At the end of each drone arm, two motors sit back to back, one facing up and one down. Their seats need a common structure that ties them to the arm's spar. There are four per aircraft, 240 a year.

Origin: where the motor axis, z, crosses the spar's axis, x. The spar is a 32 mm carbon tube that ends at x = 42. It is bonded, and a 5 mm pin along y through the origin keeps the motors upright. Each motor seat has a round skirt, 80.5 mm across and 8.5 mm long, that plugs into your part. Its shoulder rests at z = ±31. Three M3 screws enter each skirt radially at z = ±26.5, at 0, 120 and 240 degrees from x.

Stay within 88 mm diameter, because a fairing goes round it. Leads as thick as 6 mm pass from the spar to both motors. The pod load is 80 N along z. Mass out here slows the aircraft's response and lowers the arm's natural frequency.

Two round skirts facing each other on one axis suggest a plain ring between them. I turn it from 6061-T6 tube: 83 mm outside, 80.6 inside and 62 mm high, so both shoulders rest on its faced ends. The skirts slide in with 0.1 mm to spare, helped by a small chamfer at each rim.

The wall is only 1.2 mm, which keeps the ring to about 46 g. It is enough because the load is small and spread: the spar bears on both walls, 80 N / (2 x 32 x 1.2) = 1 MPa. The open middle is left to the leads.

The spar passes through a 32.3 mm cross bore in both walls, with 0.15 mm of glue round it. The 5.1 mm holes for the pin are square to it, so the pin fixes the ring's angle on the spar as well as its place. Six 3.4 mm holes take the seat screws, more than 8 mm clear of the spar's bore.

CAD program (OpenSCAD, mm):

```openscad
// Motor mount.

$fn = 192;

POD_H = 31;
SPAR_SEAT = 32.3;
MOUNT_OD = 83;
MOUNT_ID = 80.6;
SEAT_SCREW_Z = 26.5;
CROSS_PIN_D = 5;
CLEAR_3 = 3.4;
CROSS_HOLE_D = CROSS_PIN_D + 0.1;
eps = 0.1;

module tube() {
    half = [
        [MOUNT_OD / 2, POD_H],
        [MOUNT_ID / 2 + 0.3, POD_H],
        [MOUNT_ID / 2, POD_H - 0.3]
    ];
    rotate_extrude()
        polygon(concat(half, [for (i = [2:-1:0]) [half[i][0], -half[i][1]]]));
}

module mount_holes(depth = 4) {
    for (z = [SEAT_SCREW_Z, -SEAT_SCREW_Z], angle = [0, 120, 240])
        rotate([0, 0, angle])
            translate([MOUNT_OD / 2 - depth, 0, z])
                rotate([0, 90, 0])
                    cylinder(d = CLEAR_3, h = depth + eps);
}

module mount() {
    difference() {
        tube();
        rotate([0, 90, 0])
            cylinder(d = SPAR_SEAT, h = MOUNT_OD + 2 * eps, center = true);
        mount_holes();
        rotate([90, 0, 0])
            cylinder(d = CROSS_HOLE_D, h = MOUNT_OD + 2 * eps, center = true);
    }
}

mount();
```
